- Holds the fins of a cryopump's cold array apart and carries their heat to a refrigerator near 20 K.
- Six copper fins, 0.5 mm thick with a 55.1 mm centre hole, are stacked at a pitch of 20 mm and soldered. One spacer fills each of the five gaps.
- The stack starts on a carrier with a 58 mm shoulder and a spigot, 55 mm across and 1.5 mm high, that centres the first fin.
- The refrigerator's flange, 52 mm across, stands inside the first spacer.
- Charcoal covers the fins from 62 mm diameter outward.
- Worst heat through one spacer: 4.2 W. It should cost less than 1 K.
- Light, since the array has to cool quickly.
- High vacuum; 1,500 a year.

A ring around the refrigerator's flange can carry the heat and locate the fins. I turn it from OFHC copper tube with a 53 mm bore, which clears the flange by 0.5 mm all round.

The top repeats the carrier's shoulder and 55 mm spigot, 1.5 mm high; the bottom has a 55.1 mm counterbore that takes the spigot below. So each spacer centres the next fin, and the spacer beyond it if there is one, and one shape serves all five gaps.

Both ends are 58 mm across, for a soldered face on the fin that stays clear of the charcoal. Between them I turn the outside down to 55 mm, which leaves a 1 mm wall and saves 36 g. That waist has 170 mm² over 15.2 mm. At about 1,000 W/mK it costs 4.2 × 0.0152 / (170e-6 × 1000) = 0.4 K.

CAD program (CadQuery, mm):

```python
"""Array spacer."""

import cadquery as cq

BRAZE = 0.1
ARRAY_D = 58
ARRAY_STEP = 1.5
ARRAY_SPIGOT = 55
ARRAY_BORE = 53
FIN_PITCH = 20
FIN_T = 0.5


def ring(d, bore, z0, z1):
    return (
        cq.Workplane("XY", origin=(0, 0, z0))
        .circle(d / 2)
        .circle(bore / 2)
        .extrude(z1 - z0)
    )


def disc(d, z0, z1):
    return cq.Workplane("XY", origin=(0, 0, z0)).circle(d / 2).extrude(z1 - z0)


result = (
    disc(ARRAY_D, FIN_T, FIN_PITCH)
    .union(disc(ARRAY_SPIGOT, FIN_T, FIN_PITCH + ARRAY_STEP))
    .cut(disc(ARRAY_BORE, 0, FIN_PITCH + ARRAY_STEP))
    .cut(disc(ARRAY_SPIGOT + BRAZE, 0, ARRAY_STEP + 0.3))
    .cut(ring(ARRAY_SPIGOT + 12, ARRAY_SPIGOT, 2 * ARRAY_STEP + 0.3, FIN_PITCH - ARRAY_STEP))
)
```
